The rotating grip on a hose reel's crank needs a pin to spin on. All distances start at the face of the crank's boss.

- Crank: die-cast aluminium boss, 16 mm across. Its hole has a counterbore 8.2 mm wide and 2.5 mm deep, then 21 mm of M8 thread.
- Grip: a plastic sleeve 63.3 mm long. Its bore is 10.3 mm at the crank end and widens to 11.6 mm at the far end. Beyond the sleeve is a recess 22 mm wide, and the grip ends 71.5 mm from the boss.
- The grip must turn freely, must not come off, and must not be clamped when the pin is tight.
- The hand pushes with 60 N, 36 mm from the boss.
- Nothing may stick out of the grip's end.
- Outdoors, 30,000 a year.

The pin must clamp to the crank yet leave the grip loose, so a shoulder sets the distance. I cold head it from 23MnB4 bolt steel, roll the thread, harden it to class 8.8 and zinc plate it.

The shoulder is 10 mm across and seats on the boss around the 8.2 mm counterbore. Its shank is 65 mm long, which leaves the 63.3 mm sleeve 1.7 mm of end play. The shank widens toward the head to 11.4 mm, following the grip's bore with about 0.3 mm of clearance all along.

The M8 end is 16 mm long. The counterbore takes the unthreaded neck under the shoulder, and 13.5 mm of thread engages. The thread is fitted with thread locker, since the turning grip drags on the pin and could work it loose.

The push gives 60 N × 36 mm = 2.2 Nm. At the thread's 6.5 mm core that is about 80 MPa, against 640 MPa.

The head is 16 mm wide and 5.5 mm high, with a 6 mm hexagon socket, and ends 1 mm inside the grip.

CAD program (CadQuery, mm):

```python
"""Grip pin."""

import math
import cadquery as cq

DRAFT = 0.6
PIN_D = 10
PIN_LONG = 65
PIN_THREAD = 8
PIN_THREAD_LONG = 16
PIN_HEAD = (16, 5.5)
PIN_SOCKET = (6, 3.5)


def slope(height, angle=DRAFT):
    """What a drafted wall leans over that height."""
    return abs(height) * math.tan(math.radians(angle))


top = PIN_LONG + PIN_HEAD[1]
pin = (
    cq.Workplane("XZ")
    .polyline([
        (0, -PIN_THREAD_LONG),
        (PIN_THREAD / 2, -PIN_THREAD_LONG),
        (PIN_THREAD / 2, 0),
        (PIN_D / 2, 0),
        (PIN_D / 2 + slope(PIN_LONG), PIN_LONG),
        (PIN_HEAD[0] / 2, PIN_LONG),
        (PIN_HEAD[0] / 2, top - 0.5),
        (PIN_HEAD[0] / 2 - 0.5, top),
        (0, top),
    ])
    .close()
    .revolve(360, (0, 0, 0), (0, 1, 0))
)
socket = (
    cq.Workplane("XY", origin=(0, 0, top))
    .polygon(6, PIN_SOCKET[0] / math.cos(math.pi / 6))
    .extrude(-PIN_SOCKET[1])
)

result = pin.cut(socket)
```
